A drone's landing leg turns in a disk brake that hangs under an arm. This part holds the brake. Datum: hip axis, x outward, y along the axis, z up, sizes in mm.

- Arm underside at z = 40; M3 screws at x = −10 and 17, y = ±12.
- Disk pack: 26 across, 30.4 ± 0.4 wide, starting at y = 15.2. It goes in from below as one block. Its fixed tails reach z = 30.5 between x = −15.5 and 17, on 2.95 pins at (−3, 27) and (10, 27).
- At +y: a steel sleeve with a 12.05 head and a 15 flange, whose inner face lies at y = 21.5; a motor mount with M2.5 screws at (x, z) = (−9, 15), (9, 15), (−10, −9.5), seated at y = 20.
- At −y: a sliding cup with a 14.7 barrel, a 26 x 2.4 flange and a 5 wide key that points up and ends at z = 17.5.
- The leg, 28 high from x = 21 outward, swings 0 to 45 degrees below level.
- Loads: 120 N clamping, 12 N m braking.
- Wet and icy. Twelve a year.

The braking torque reaches this housing through the pins. If the outer one takes it all, at 28.8 mm from the axis, that is 12 / 0.0288 = 417 N. Spread over both cheeks it puts about 17 MPa on the nylon, which PA12 can bear for short blows.

Powder printing makes the two cheeks, roof and bosses in one piece. Powder-printed holes stray by about 0.2 mm, so the seats for pins, sleeve and cup are printed 0.3 mm small, at 2.6, 11.7 and 14.7 mm, and reamed to 2.9, 12 and 15 mm. Even the widest is then 0.1 mm under its reamer. With only 0.05 mm left to ream, a seat could come out 0.15 mm larger than its reamer, and a pin or sleeve with only 0.05 mm of interference would sit loose.

The space between the cheeks is 31.4 mm, so the thickest pack still slides up from below, and the open bottom drains. A recess and keyway take the cup's flange. A boss 3 mm high lengthens the cup's guide, since the cheek alone is thin there. On the other side a 1.5 mm boss supports the sleeve's flange.

The front wall stops 20 mm above the axis and so clears the leg when it is level. The roof is hollow except round the four M3 inserts, which saves weight. An arc slot passes through the cup's cheek.

The part in build123d (millimetres):

```python
"""Hip housing."""

import math
from build123d import *

M3_INSERT, M25_INSERT = 4, 3.5  # holes for heat-set inserts
LEAD_IN = 0.4
REAM_STOCK = 0.3  # seats in the nylon are drawn as they are printed, this much under their reamers, as printed holes stray by about 0.2
HIP_DROP = 40
HOUSING_HALF, HOUSING_BACK, HOUSING_FRONT, CHEEK_R = 20, -18, 25, 18
HOUSING_BROW, HOUSING_WALL, HOUSING_ROOF, HOUSING_SKIN = 20, 3, 32.3, 2
HIP_SCREWS = [(x, y) for x in (-10, 17) for y in (-12, 12)]
DISKS = 38
DISK_T = 0.8
DISK_D = 26
PACK_HALF = DISKS * DISK_T / 2
PACK_PLAY = 1
DISK_ROOM = 13.6
FIXED_PINS = [(-3, 27), (10, 27)]
PIN_SEAT = 2.9
HEAD_SEAT = 12
HEAD_BOSS = 1.5
CHEEK_BOSS_D, CHEEK_BOSS_H = 18, 3
CUP_HOLE = 15
CUP_FLANGE = 2.4
CUP_KEY = 5
CHEEK_SLOT = (15.5, 18.5, 58, 50)  # inner and outer radius, start, sweep
FLANGE_Y = HOUSING_HALF + HEAD_BOSS
MOUNT_HUB_D = 15
MOUNT_POSTS = [(-9, 15), (9, 15), (-10, -9.5)]
MAX = (Align.CENTER, Align.CENTER, Align.MAX)


def outline(points):
    """A polygon; a third number rounds that corner."""
    area = sum(a[0] * b[1] - b[0] * a[1] for a, b in zip(points, points[1:] + points[:1]))
    with BuildSketch(mode=Mode.PRIVATE) as shape:
        Polygon(*[p[:2] for p in (points if area > 0 else points[::-1])], align=None)
        for x, y, radius in (p for p in points if len(p) > 2):
            fillet(shape.vertices().sort_by_distance((x, y, 0))[0], radius)
    return shape.sketch


def side(y):
    """The plane of a hip or leg at y, with x outward and z up; it faces -y."""
    return Plane.XZ.offset(-y)


def lead_ins(faces, holes, d):
    """Chamfers at the mouths of holes that open in the faces at these y of a hip or leg."""
    cone = Solid.make_cone(d / 2 + LEAD_IN, d / 2, LEAD_IN)
    return [Location((x, y, z), (math.copysign(90, y), 0, 0)) * cone for y in faces for x, z in holes]


back, front = HOUSING_BACK + HOUSING_SKIN, HOUSING_FRONT - HOUSING_WALL
with BuildSketch() as cheek:
    add(outline([(HOUSING_BACK, 0), (0, 0), (14, 9), (HOUSING_FRONT, HOUSING_BROW, 2), (HOUSING_FRONT, HIP_DROP), (HOUSING_BACK, HIP_DROP)]))
    Circle(CHEEK_R)
room = outline([(-40, -40), (-40, 0), (back, 0), (back, HOUSING_ROOF), (front, HOUSING_ROOF), (front, HOUSING_BROW), (40, HOUSING_BROW), (40, -40)])  # open below: the pack slides up as one block
inner, outer, start, sweep = CHEEK_SLOT
with BuildPart() as housing:
    extrude(Plane.XZ * cheek.sketch, amount=HOUSING_HALF, both=True)
    extrude(side(PACK_HALF) * room, amount=2 * PACK_HALF + PACK_PLAY, dir=(0, -1, 0), mode=Mode.SUBTRACT)
    with BuildSketch(side(-PACK_HALF)):  # recess and keyway for the thrust cup
        Circle(DISK_D / 2 + 0.3)
        Rectangle(CUP_KEY + 0.5, outer - 0.5, align=(Align.CENTER, Align.MIN))
    extrude(amount=CUP_FLANGE + PACK_PLAY, mode=Mode.SUBTRACT)
    with BuildSketch(side(-HOUSING_HALF)):  # the boss that guides the cup
        Circle(CHEEK_BOSS_D / 2)
    extrude(amount=CHEEK_BOSS_H)
    with BuildSketch(side(-PACK_HALF)):
        Circle((CUP_HOLE - REAM_STOCK) / 2)
        SlotArc(Edge.make_circle((inner + outer) / 2, start_angle=start, end_angle=start + sweep), outer - inner)
    extrude(amount=HOUSING_HALF, mode=Mode.SUBTRACT)
    with BuildSketch(side(FLANGE_Y)):  # the boss under the sleeve's flange
        Circle(MOUNT_HUB_D / 2)
    extrude(amount=HEAD_BOSS)
    with BuildSketch(side(FLANGE_Y)):
        Circle((HEAD_SEAT - REAM_STOCK) / 2)
        with Locations(*MOUNT_POSTS):
            Circle(M25_INSERT / 2)
    extrude(amount=FLANGE_Y - PACK_HALF, mode=Mode.SUBTRACT)
    with BuildSketch(Plane.XZ):
        with Locations(*FIXED_PINS):
            Circle((PIN_SEAT - REAM_STOCK) / 2)
    extrude(amount=HOUSING_HALF, both=True, mode=Mode.SUBTRACT)
    with BuildSketch(Plane.XY.offset(HOUSING_ROOF)):  # the roof is hollow between its inserts
        with Locations((-DISK_ROOM, 0)):
            Rectangle(DISK_ROOM + front, 2 * PACK_HALF, align=(Align.MIN, Align.CENTER))
        with Locations(*HIP_SCREWS):
            Rectangle(2.5 * M3_INSERT, 2.25 * M3_INSERT, mode=Mode.SUBTRACT)
    extrude(amount=HIP_DROP - HOUSING_ROOF - HOUSING_SKIN, mode=Mode.SUBTRACT)
    add(lead_ins([HOUSING_HALF], FIXED_PINS, PIN_SEAT - REAM_STOCK) + lead_ins([FLANGE_Y], [(0, 0)], HEAD_SEAT - REAM_STOCK), mode=Mode.SUBTRACT)
    with Locations(*((x, y, HIP_DROP) for x, y in HIP_SCREWS)):
        Cylinder(M3_INSERT / 2, HIP_DROP - HOUSING_ROOF, align=MAX, mode=Mode.SUBTRACT)

result = housing.part
```
